- Closes the outlet end of a paste pump and is opened for cleaning every shift.
- Datum: shoulder of the pump's barrel; distances run downward along the axis.
- Barrel: 24.5 mm across, ending at the shoulder; below it an M22 x 1 male thread, from 1.5 to 7.3 mm.
- Outlet piece: 20.6 mm across, its lower face at 39.5 mm; the nut pushes it up until the nut stops on the shoulder. Its neck, 11 mm across, goes on downward and carries a needle holder of the same width.
- Load: 20 bar on a 14 mm circle if the needle clogs.
- Opened by gloved hand, or with a spanner when paste has dried.
- The outside should wipe clean and be no wider than the barrel.
- 20 a year.

A clogged needle pushes with 2 x 154 = 308 N, which is little for a nut this size, so handling and cleaning shape it. It is a sleeve of 6061, 45.5 mm long and 24.5 mm across, flush with the barrel.

The M22 x 1 thread is 9 mm deep, longer than the male one, so the nut always stops on the shoulder and sets the outlet's height. Below it a 21 mm bore clears the outlet piece, and a 6 mm floor carries it. The 11.2 mm hole lets the needle holder through.

Twenty flutes, only 0.45 mm deep, give grip and still wipe clean. They end below the thread, where the wall is already thin. Two flats, 23 mm apart, take a spanner at the floor, the stiffest place. The lower end is coned.

The nut is bored, tapped and coned on the lathe; flutes and flats are milled after.

CAD program (FreeCAD, mm):

```python
"""Cap nut. z runs up from its lower end; the barrel's shoulder is at z = 45.5."""

import math

import FreeCAD as App
import Part
from FreeCAD import Vector

BOTH = (-1, 1)

BARREL = 24.5
CAP_THREAD = (22, 1)
CAP_NUT, CAP_FLOOR, FLUTES, FLUTE_TOP, FLUTE_CUTTER, FLUTE_DEPTH = 45.5, 6, 20, 25.5, 6, 0.45
CAP_FLATS, CAP_FLAT_TOP = 23, 8
SLEEVE = 11
CAP_OUTSIDE = [(7, 0), (BARREL / 2, 3.5), (BARREL / 2, CAP_NUT)]
CAP_THREAD_DEPTH = 9
CAP_INSIDE = [(SLEEVE / 2 + 0.1, 0), (SLEEVE / 2 + 0.1, CAP_FLOOR), (10.5, CAP_FLOOR), (10.5, CAP_NUT - CAP_THREAD_DEPTH), (CAP_THREAD[0] / 2, CAP_NUT - CAP_THREAD_DEPTH),
              (CAP_THREAD[0] / 2, CAP_NUT)]


def turn(outside, inside):
    points = [Vector(x, 0, z) for x, z in [*outside, *reversed(inside)]]
    profile = Part.Face(Part.makePolygon(points + points[:1]))
    return profile.revolve(Vector(0, 0, 0), Vector(0, 0, 1), 360)


nut = turn(CAP_OUTSIDE, CAP_INSIDE)

cutters = []
flute_radius = (BARREL + FLUTE_CUTTER) / 2 - FLUTE_DEPTH
for i in range(FLUTES):
    angle = 2 * math.pi * i / FLUTES
    centre = Vector(flute_radius * math.cos(angle), flute_radius * math.sin(angle), 0)
    cutters.append(Part.makeCylinder(FLUTE_CUTTER / 2, FLUTE_TOP, centre))
nut = nut.cut(cutters)

for side in BOTH:  # spanner flats
    corner = Vector(min(side * CAP_FLATS / 2, side * BARREL), -BARREL / 2, 0)
    nut = nut.cut(Part.makeBox(BARREL - CAP_FLATS / 2, BARREL, CAP_FLAT_TOP, corner))

result = nut.removeSplitter()
Part.show(result)
```
